After a run, air or nitrogen is let into a vacuum oven. This line takes it from an inlet at the rear to the valve on the front panel. Measure in mm from the cabinet's lower left front corner, x right, y back, z up.
- Rear socket: opens forward; the tube ends at (48, 371, 235).
- Front socket: opens to the rear; the tube ends at (48, -8, 313.5).
- Both are compression sockets for 6 mm tube, 14 deep.
- A 10 mm tube stands in the way at x 48, y 343.5. It rises from z 268 to 353.5 and then runs forward at that height.
- The line is pushed in from the front, and the panel with its valve is then pushed onto it.
- Venting may take its time. A relief at the chamber must pass all the gas that arrives, so a high flow is unwelcome.
- Clean, dry gas at room temperature.
- Quantity: 1,000 a year.

Both sockets lie at x 48, so the line can stay in one upright plane and needs just two square bends. Its ends both point along y. That lets the tube slide into the rear socket from the front, and the valve's socket slide onto the tube afterwards.

The place of the step matters. At z 313.5 the line would run into the 10 mm tube that stands at y 343.5. I drop it 78.5 mm at y 300, which leaves 43.5 - 5 - 3 = 35.5 mm between the two tubes. It then passes beneath the other one at z 235.

The bends have a radius of 15 mm, 2.5 diameters. Behind the lower bend 56 mm of straight tube remains, ample for a socket 14 deep and its nut.

The tube is 6 x 1 copper, bent cold. Its 4 mm bore is enough for venting without hurry, and it limits the gas that the chamber's relief has to pass.

The part in CadQuery (millimetres):

```python
"""Vent line. The origin is the middle of its front end, at (48, -8, 313.5) from the cabinet's corner; the axes are the cabinet's."""

import cadquery as cq

SKIN = 1
G14_L = 9
R14_L = 11  # ISO 7-1 R1/4 on the fittings: a taper that seals in the thread, on PTFE tape; drawn at its gauge diameter
TAPER_OUT = R14_L - G14_L  # stays outside the port
BULKHEAD_L = 14
DEPTH = 400
REAR_Y = DEPTH - SKIN  # outer face of the rear frame
FASCIA_D = 46
COLUMN_X = 83  # middle of the fascia's flat
VALVE_AT = (COLUMN_X - 35, 353.5)
VALVE_L = 44
VALVE_BACK = 22
SMALL_TUBE = 6
TUBE_WALL = 1
TUBE_BEND = 2.5
ELBOW = 16
CONNECTOR_SEAT = 12
VALVE_REACH = VALVE_L / 2 + TAPER_OUT  # from the ball to the shoulder of each of its three fittings
VENT_AT = (VALVE_AT[0], 235)
VENT_DROP_Y = 300

VALVE_END_Y = VALVE_BACK - FASCIA_D + ELBOW
REAR_END_Y = REAR_Y - BULKHEAD_L - TAPER_OUT - CONNECTOR_SEAT
VENT_LINE_Z = VALVE_AT[1] - VALVE_REACH - ELBOW
d = SMALL_TUBE

# Tube drawn from its front end, at the valve
bend = TUBE_BEND * d
drop_y = VENT_DROP_Y - VALVE_END_Y
end_y = REAR_END_Y - VALVE_END_Y
end_z = VENT_AT[1] - VENT_LINE_Z

path = (
    cq.Workplane("YZ")
    .moveTo(0, 0)
    .lineTo(drop_y - bend, 0)
    .tangentArcPoint((bend, -bend))
    .lineTo(drop_y, end_z + bend)
    .tangentArcPoint((bend, -bend))
    .lineTo(end_y, end_z)
)

result = (
    cq.Workplane("ZX")
    .circle(d / 2)
    .circle(d / 2 - TUBE_WALL)
    .sweep(path)
)
```
